This part holds a robot's shoulder servo in line with the arm's shaft. Distances run along the shaft from the servo's front face.

At 0 the servo offers a pilot 15.95 mm in diameter and 2.5 mm high, and four M4 threads on a 30 mm square. Its output carries a coupling, 30 mm in diameter, from 6 to 40, with set screws at 13 and 33 that a key must reach from one side. At 55 is the inner face of a 5 mm steel wall. Through it comes the spigot of the bearing housing, 51.9 mm in diameter, as far as 51.5. Five M4 x 16 screws on a 31.5 mm radius pass the housing's 5 mm flange and the wall toward you. One of the five is at the top, the key comes from above, and the servo's square stands level.

The coupling slips at 8 N m, and the servo weighs 468 g. Each robot has two of these, which makes 2,000 a year.

Alignment is the point: servo and shaft must share one axis. So the seat for the pilot, 16 mm, and the one for the spigot, 52 mm, are bored in one chucking from the open end. That makes it a turned cup of 6061-T6.

The 52 mm bore runs down to a 5 mm floor. It clears the coupling, and also the heads of the four servo screws, which reach to about 25 mm radius. The wall is 3 mm, with 58 mm outside.

At the open end a flange of 72 mm, 6 mm thick, is tapped for the five screws. Of their 16 mm, 10 lie in housing and wall and the last 6 fill the thread. At 8 N m each screw sees only 8 / 0.0315 / 5 = 51 N sideways.

A milled window, 32 mm wide and from 6 to 48.5, lets the key reach both set screws.

The model, in build123d:

```python
"""Servo mount. Its two bores put the servo's pilot in line with the housing's spigot; the window is for the set screws.
z counts from the robot's middle, so the servo's front face is at 70; x points up."""

from math import cos, radians, sin, tan
from build123d import *

CLEAR = {2.2: 2.4, 2.5: 2.9, 2.9: 3.4, 3: 3.4, 4: 4.5, 5: 5.5, 6: 6.6}  # ISO 273 holes
CHARGE_BLOCK = (100, 20, 34)
CHASSIS_Z = 64
CHASSIS_T = 6
FLOOR = CHASSIS_Z + CHASSIS_T
ELBOW_D = 38
NECK_TOP = 1283
WHEEL_D = 140
AXLE_FLAT = 7
AXLE_Z = WHEEL_D / 2
SEAT_H = 20
TONGUE_Z = AXLE_Z + AXLE_FLAT + SEAT_H
PIVOT_D = 8
PIVOT_W = 44
BUSH_D, BUSH_BORE, BUSH_L, BUSH_FLANGE = 12, 8.1, 12, 2.7  # pressing in closes the bore by 0.06
TONGUE_T = 6
SPRING_SEAT = (37, 1.5)
SPRING_D = 36
SPRING_WIRE = 2.5
SPRING_L = 36
ROD_D = 10
ROD_L = 47.5
SPRING_Z = TONGUE_Z + TONGUE_T - SPRING_SEAT[1]
BUFFER_D = 24
DECK_Z = 168
POST_D = 20
BEAM_X = 130
BEAM_T = 5
BRIDGE_Z = 1203
SHOULDER_BEARING, NECK_BEARING, NOD_BEARING = (15, 28, 7, 19.2), (20, 32, 7, 23.8), (8, 16, 5, 10.6)  # 6902, 6804, 688
HOUSING_END = 180
HOUSING_LIP = 5
HOUSING_BOLT_R = 31.5
BARREL_D, FLANGE_D = 54, 72  # of the shoulder and neck housings
HOUSING_BOLTS, SPIGOT_D, SPIGOT_X, INNER_RACE = 5, 52, 121.5, 125  # the housing's spigot centres the servo mount
SPIGOT_PLAY = 0.1  # the coupling's elastomer insert takes the 0.05 of offset that this leaves
SERVO_X, MOUNT_D, MOUNT_FLOOR, MOUNT_FLANGE, MOUNT_WINDOW = 70, 58, 5, 6, (76, 118.5, 32, 5)  # window: from, to, width, corner
SHAFT = (96, 189.5)
SHAFT_FLANGE = 9
SHAFT_CLIP = 117
ELBOW = (211.5, 234.5)
BIG_SERVO_HOLES = [(u, v) for u in (-15, 15) for v in (-15, 15)]
BELT_Z = 1190
NECK_LIP = 4
SPINDLE = (1172, 1297)
SPINDLE_BORE = 14
YOKE_X = 32
CHEEK_X = 41
HUB_FLANGE = 4.5
NOD_STOP = (10, 8)
FIT = 0.01
X = Vector(1, 0, 0)
Z = Vector(0, 0, 1)
CUT = Mode.SUBTRACT


def circle_of(count, radius, start=0):
    return [(radius * cos(radians(start + 360 * k / count)), radius * sin(radians(start + 360 * k / count))) for k in range(count)]


def on(points, z):
    return [(x, y, z) for x, y in points]


def peg(point, way, d, length, draft=0):
    """A round feature that starts at point with diameter d and widens by its draft."""
    plane = Plane(point, z_dir=way)
    if draft:
        return Solid.make_cone(d / 2, d / 2 + length * tan(radians(draft)), length, plane)
    return Solid.make_cylinder(d / 2, length, plane)


def holes(points, way, d, depth):
    """Feature: holes in the piece that is being built."""
    add([peg(p, way, d, depth) for p in points], mode=CUT)


EAR_X = BEAM_X - BEAM_T
HOUSING_FIX = circle_of(HOUSING_BOLTS, HOUSING_BOLT_R)
CAP_STEM, POST_L = SPRING_Z + SPRING_L - FLOOR - ROD_L, DECK_Z - FLOOR
OUTER_RACE, UPPER_RACE = HOUSING_END - HOUSING_LIP, NECK_TOP - NECK_LIP  # where the far bearings end
SHAFT_NECK, SPINDLE_NECK = SHAFT[1] - SHAFT_FLANGE, SPINDLE[1] - SHAFT_FLANGE
EDGE = 0.4  # lead-in at every end
TURNED = {
    "deck_post": ([(POST_D, 0, POST_L)], []),
    "spring_rod": ([(ROD_D, 0, ROD_L)], []),
    "spring_cap": ([(BUFFER_D, -CAP_STEM, -3), (SPRING_D - 2 * SPRING_WIRE - 0.6, -3, 0), (SPRING_D + 3, 0, 3)], [(CLEAR[5], -CAP_STEM, 3)]),
    "pivot_pin": ([(PIVOT_D - 0.05, -PIVOT_W - 4, 0), (12, 0, 3)], []),
    "pivot_bush": ([(BUSH_D + 0.06, -BUSH_L, 0), (16, 0, BUSH_FLANGE)], [(BUSH_BORE, -BUSH_L, BUSH_FLANGE)]),
    "charging_contact": ([(5, -CHARGE_BLOCK[1] - 12, 0), (20, 0, 4)], []),
    "shoulder_housing": ([(SPIGOT_D - SPIGOT_PLAY, SPIGOT_X, BEAM_X), (FLANGE_D, BEAM_X, BEAM_X + 5), (BARREL_D, BEAM_X + 5, HOUSING_END)],
                         [(SHOULDER_BEARING[1], SPIGOT_X, OUTER_RACE), (24, OUTER_RACE, HOUSING_END)]),
    "servo_mount": ([(MOUNT_D, SERVO_X, EAR_X - MOUNT_FLANGE), (FLANGE_D, EAR_X - MOUNT_FLANGE, EAR_X)],
                    [(16, SERVO_X, SERVO_X + MOUNT_FLOOR), (SPIGOT_D, SERVO_X + MOUNT_FLOOR, EAR_X)]),
    "shoulder_sleeve": ([(SHOULDER_BEARING[1] - 0.2, INNER_RACE + 7, OUTER_RACE - 7)], [(24, INNER_RACE + 7, OUTER_RACE - 7)]),
    "shoulder_inner_sleeve": ([(18.5, INNER_RACE + 7, OUTER_RACE - 7)], [(SHOULDER_BEARING[0] + 0.2, INNER_RACE + 7, OUTER_RACE - 7)]),
    "shoulder_shaft": ([(SHOULDER_BEARING[0] - FIT, SHAFT[0], OUTER_RACE), (18, OUTER_RACE, SHAFT_NECK), (BARREL_D, SHAFT_NECK, SHAFT[1])],
                       [(8, *SHAFT)]),
    "shoulder_spacer": ([(17.5, SHAFT_CLIP, INNER_RACE)], [(SHOULDER_BEARING[0] + 0.1, SHAFT_CLIP, INNER_RACE)]),
    "elbow_boss": ([(ELBOW_D, *ELBOW)], [(12, *ELBOW)]),
    "neck_housing": ([(FLANGE_D, BRIDGE_Z, BRIDGE_Z + 5), (BARREL_D, BRIDGE_Z + 5, NECK_TOP)],
                     [(NECK_BEARING[1], BRIDGE_Z, UPPER_RACE), (28, UPPER_RACE, NECK_TOP)]),
    "neck_sleeve": ([(NECK_BEARING[1] - 0.2, BRIDGE_Z + 7, UPPER_RACE - 7)], [(28, BRIDGE_Z + 7, UPPER_RACE - 7)]),
    "neck_inner_sleeve": ([(23.5, BRIDGE_Z + 7, UPPER_RACE - 7)], [(NECK_BEARING[0] + 0.2, BRIDGE_Z + 7, UPPER_RACE - 7)]),
    "neck_spindle": ([(NECK_BEARING[0] - FIT, SPINDLE[0], UPPER_RACE), (23, UPPER_RACE, SPINDLE_NECK), (BARREL_D, SPINDLE_NECK, SPINDLE[1])],
                     [(SPINDLE_BORE, *SPINDLE)]),
    "neck_spacer": ([(23.5, BELT_Z + 6, BRIDGE_Z)], [(NECK_BEARING[0] + 0.1, BELT_Z + 6, BRIDGE_Z)]),
    "nod_stop": ([(NOD_STOP[0], 0, NOD_STOP[1])], [(CLEAR[5], 0, NOD_STOP[1])]),
    "nod_pin": ([(NOD_BEARING[0] - FIT, YOKE_X - 1, YOKE_X + 5), (10, YOKE_X + 5, CHEEK_X), (29, CHEEK_X, CHEEK_X + HUB_FLANGE)], []),
}


def turned(name):
    """Feature: the stepped outline and bore of that name, revolved about z, with a chamfer at each end."""
    outside, inside = TURNED[name]
    steps = lambda rows: [(d / 2, z) for d, *ends in rows for z in ends]
    low, high = outside[0][1], outside[-1][2]
    with BuildSketch(Plane.XZ) as profile:
        Polygon(*steps(outside), *reversed(steps(inside or [(0, low, high)])), align=None)
        chamfer([v for v in profile.vertices() if v.X > 1 and min(v.Y - low, high - v.Y) < 0.01], EDGE)
    revolve(profile.sketch, Axis.Z)


start, end, wide, corner = MOUNT_WINDOW
with BuildPart() as mount:
    turned("servo_mount")
    with BuildSketch(Plane((0, 0, (start + end) / 2), x_dir=Z, z_dir=X)):
        RectangleRounded(end - start, wide, corner)
    extrude(amount=FLANGE_D, mode=CUT)
    holes(on(BIG_SERVO_HOLES, SERVO_X), Z, CLEAR[4], MOUNT_FLOOR)
    holes(on(HOUSING_FIX, EAR_X), -Z, 4, MOUNT_FLANGE)

result = mount.part
```
